Cooling water for a pump's plunger seals leaves through this fitting, which must hold the flow to between 1.5 and 3 L/min at 5 to 7 bar.

It screws into an M10 x 1 thread, 13 mm deep, in the side of a plated iron casting. The thread opens in a 21 mm flat, on which lies a sealing washer of 10 x 14 mm, 1.5 mm thick. On the outer end goes a bought push-in elbow with a G1/4 male thread 6 mm long and a 16 mm hexagon. The elbow turns by hand once fitted, so only the two threads need a spanner.

The water is clean mains or tank water, and the outside is wet. Nothing loads the fitting but its own tightening and a light 10 mm hose. We use 300 a year.

Free-cutting brass C360 stands wet service and turns quickly from bar; it is nickel plated.

The jet sets the flow. A 1.5 mm hole has 1.77 mm². At 6 bar water reaches 34.6 m/s, and with a flow coefficient of 0.7 that passes 2.6 L/min, or 2.3 to 2.8 over the feed's range. A 5 mm bore from the outer end leaves the jet only 7 mm long, which is easy to drill.

The stud is 12 mm long, so 10.5 mm enters the casting past the washer. A relief of 8.5 mm at its root lets the shoulder seat squarely.

The body is a 17 mm hexagon, 13 mm long, with 8 mm of G1/4 thread for the elbow. The tap drill leaves a floor of only 1.7 mm above the shoulder, so the body must be held by its hexagon while the elbow is tightened.

The model, in FreeCAD:

```python
"""Throttle."""

import math

import FreeCAD as App
import Part
from FreeCAD import Vector

M10_FINE = (10, 1, 9)
G1_4 = (13.157, 1.337, 11.8)
RUN_OUT = 2.5  # pitches of drilled hole under a thread

THROTTLE_HEX = 17
THROTTLE_L = 13
THROTTLE_JET = 1.5
THROTTLE_RELIEF, THROTTLE_PORT, THROTTLE_BORE = (8.5, -2), 8, (5, 18)
THROTTLE_OUT = [
    (8.6, -12),
    (M10_FINE[0], -11.3),
    (M10_FINE[0], THROTTLE_RELIEF[1]),
    THROTTLE_RELIEF,
    (THROTTLE_RELIEF[0], 0),
    (19.6, 0),
    (19.6, THROTTLE_L - 1),
    (17.6, THROTTLE_L),
]

corner_r = THROTTLE_HEX / 2 / math.cos(math.radians(30))
corners = [
    Vector(corner_r, 0, 0),
    Vector(corner_r / 2, THROTTLE_HEX / 2, 0),
    Vector(-corner_r / 2, THROTTLE_HEX / 2, 0),
    Vector(-corner_r, 0, 0),
    Vector(-corner_r / 2, -THROTTLE_HEX / 2, 0),
    Vector(corner_r / 2, -THROTTLE_HEX / 2, 0),
]
hex_trim = Part.Face(Part.makePolygon(corners + corners[:1])).extrude(Vector(0, 0, THROTTLE_L + 12))
hex_trim.translate(Vector(0, 0, -12))

outline = (
    [Vector(0, 0, -12)]
    + [Vector(0, d / 2, z) for d, z in THROTTLE_OUT]
    + [Vector(0, 0, THROTTLE_L)]
)
throttle = Part.Face(Part.makePolygon(outline + outline[:1])).revolve(
    Vector(0, 0, 0), Vector(0, 0, 1), 360
)
throttle = throttle.common(hex_trim)

for diameter, depth in [
    (G1_4[0], THROTTLE_PORT),
    (G1_4[2], THROTTLE_PORT + RUN_OUT * G1_4[1]),
    THROTTLE_BORE,
    (THROTTLE_JET, 30),
]:
    throttle = throttle.cut(
        Part.makeCylinder(diameter / 2, depth, Vector(0, 0, THROTTLE_L - depth))
    )

result = throttle.removeSplitter()
Part.show(result)
```
